Carries three suction cups that hold vehicle glass upright, against a rubber layer glued to its front. Datum: middle of the lower edge on the back face; x across, y up, mm.
- Backing plate behind, same outline: corners (-112,0) R10, (112,0) R10, (112,72) R45, (38,155) R60, (-112,73) R55.
- M6 screws from the front in brass sleeves (shank 9.5, 10.5 long, flange 10.8 x 1.5): (-102,11), (-54,92), (35,127), (79,93), (102,11).
- 5 mm dowels: (-90,11), (22.5,127), (90,11).
- Key access to M6 heads on the backing: (±19.05,84), (±19.05,112), (0,67), (±48,67).
- Cups Ø42: (-80.5,52), (-2.5,29.5), (81,57.5). Lip 14.5 above its seat and 3.5 above the front. Threaded inserts: shank 12 x 8, flange 13.8 x 1.5. O-ring 15 x 1.5.
- Vacuum arrives behind the middle cup only.
- 300 N suction, 103 N sliding; 10 to 40 °C. Light. 50 a year.

Light, and kind to glass if the rubber in front wears through: I mill it from ABS, since fifty a year don't repay a mould.

The thickness adds up at the cups. The lip height sets recesses 11 deep, the inserts need 8, and an air runner in the back needs 3: 22 mm. The runner, 6 wide, joins all three cups. A groove for a foam cord runs round it, 10 mm from its centreline, and seals it against the backing.

Inserts go in from the back, so a cup's pull seats their flanges. The sleeves go in from the front, in Ø11 counterbores 13 deep.

ABS grows more than the aluminium behind it: over 180 mm and 20 K, about 0.24 mm. The dowel holes are therefore 0.25 mm over size.

Recesses are Ø48, 3 mm clear of the lips all round. Seven Ø12 holes admit the heads and the key. Four pockets, 18 deep from behind, save mass and leave a 4 mm front skin.

The model, in CadQuery:

```python
"""Cup plate."""

import math

import cadquery as cq

SINK = {2: 4.2, 3: 6, 4: 8, 5: 9.5, 6: 11, 8: 13.6}  # counterbores
SLOT_PITCH = 38.1
SLOT_AT = SLOT_PITCH / 2
FOOT_TOP = 73
POCKET_R = 5
FOOT_T = 12
NEST_T = 22
NEST_CORNERS = [((-112, 0), 10), ((112, 0), 10), ((112, 72), 45), ((38, 155), 60), ((-112, 73), 55)]
CUPS = [(-80.5, 52), (-2.5, 29.5), (81, 57.5)]
RECESS_D = 48
RECESS_DEEP = 11
NEST_SCREWS, NEST_SINK = [(-102, 11), (-54, 92), (35, 127), (79, 93), (102, 11)], 13
NEST_DOWELS = [(-90, 11), (22.5, 127), (90, 11)]
NEST_DOWEL_D = 5
NEST_DOWEL_PLAY = 0.25  # the plastic grows more than its backing
SLOT_SCREWS = [(x, z) for z in (112, 84) for x in (-SLOT_AT, SLOT_AT)]
FOOT_SCREWS = [(x, FOOT_TOP - FOOT_T / 2) for x in (-48, 0, 48)]
ACCESS_D = 12
FLANGE_T = 1.5
LIMITER_HOLE = 9.5
INSERT_HOLE = 12
INSERT_SINK = 14
CUP_SEAL_D = 15
CUP_GLAND = (2, 1.15)
WINDOWS = [[(-82, 6), (-31, 6), (-33, 23), (-58, 30), (-82, 21)], [(26, 6), (82, 6), (82, 26), (60, 34), (29, 25)],
           [(28, 78), (58, 78), (68, 88), (64, 108), (50, 119), (28, 116)], [(-44, 78), (-28, 78), (-28, 108), (-44, 100)]]  # lightening
WINDOW_DEEP = 18  # into the cup plate's back
RUNNER_W, RUNNER_DEEP, SEAL_AT, SEAL_TURN = 6, 3, 10, 12
FOAM_D, FOAM_DEEP = 3, 2  # a foam cord is too soft to bow the plate between its screws


def nest_blank():
    blank = cq.Workplane("XY").polyline([point for point, _ in NEST_CORNERS]).close().extrude(NEST_T)
    for (x, y), radius in NEST_CORNERS:
        blank = blank.edges("|Z").edges(cq.selectors.NearestToPointSelector((x, y, NEST_T / 2))).fillet(radius)
    return blank


def runner(half_width, depth):
    """All that lies within half_width of the line through the three cups."""
    x, y = CUPS[1]
    body = cq.Workplane("XY")
    for end in CUPS[::2]:
        dx, dy = end[0] - x, end[1] - y
        leg = (
            cq.Workplane("XY")
            .center(x + dx / 2, y + dy / 2)
            .slot2D(math.hypot(dx, dy) + 2 * half_width, 2 * half_width, math.degrees(math.atan2(dy, dx)))
            .extrude(depth)
        )
        body = body.union(leg) if body.objects and body.solids().size() else leg
    return (
        body.edges("|Z")
        .edges(cq.selectors.NearestToPointSelector((x, y + half_width, depth / 2)))
        .fillet(SEAL_TURN + SEAL_AT - half_width)
    )


plate = nest_blank()
for window in WINDOWS:
    plate = plate.cut(cq.Workplane("XY").polyline(window).close().extrude(WINDOW_DEEP).edges("|Z").fillet(POCKET_R))

plate = (
    plate.faces(">Z").workplane(origin=(0, 0, NEST_T))
    .pushPoints(CUPS).circle(RECESS_D / 2).cutBlind(-RECESS_DEEP)
    .pushPoints(CUPS).hole(INSERT_HOLE)
    .pushPoints(NEST_SCREWS).cboreHole(LIMITER_HOLE, SINK[6], NEST_SINK)
    .pushPoints(SLOT_SCREWS + FOOT_SCREWS).hole(ACCESS_D)
    .pushPoints(NEST_DOWELS).hole(NEST_DOWEL_D + NEST_DOWEL_PLAY)
)

insert_sinks = cq.Workplane("XY").pushPoints(CUPS).circle(INSERT_SINK / 2).extrude(RUNNER_DEEP + FLANGE_T)
cup_glands = (
    cq.Workplane("XY", origin=(0, 0, NEST_T - RECESS_DEEP))
    .pushPoints(CUPS)
    .circle(CUP_SEAL_D / 2 + CUP_GLAND[0])
    .circle(CUP_SEAL_D / 2)
    .extrude(-CUP_GLAND[1])
)
foam_groove = runner(SEAL_AT + FOAM_D / 2, FOAM_DEEP).cut(runner(SEAL_AT - FOAM_D / 2, FOAM_DEEP))

result = (
    plate.cut(insert_sinks)
    .cut(cup_glands)
    .cut(runner(RUNNER_W / 2, RUNNER_DEEP))
    .cut(foam_groove)
)
```
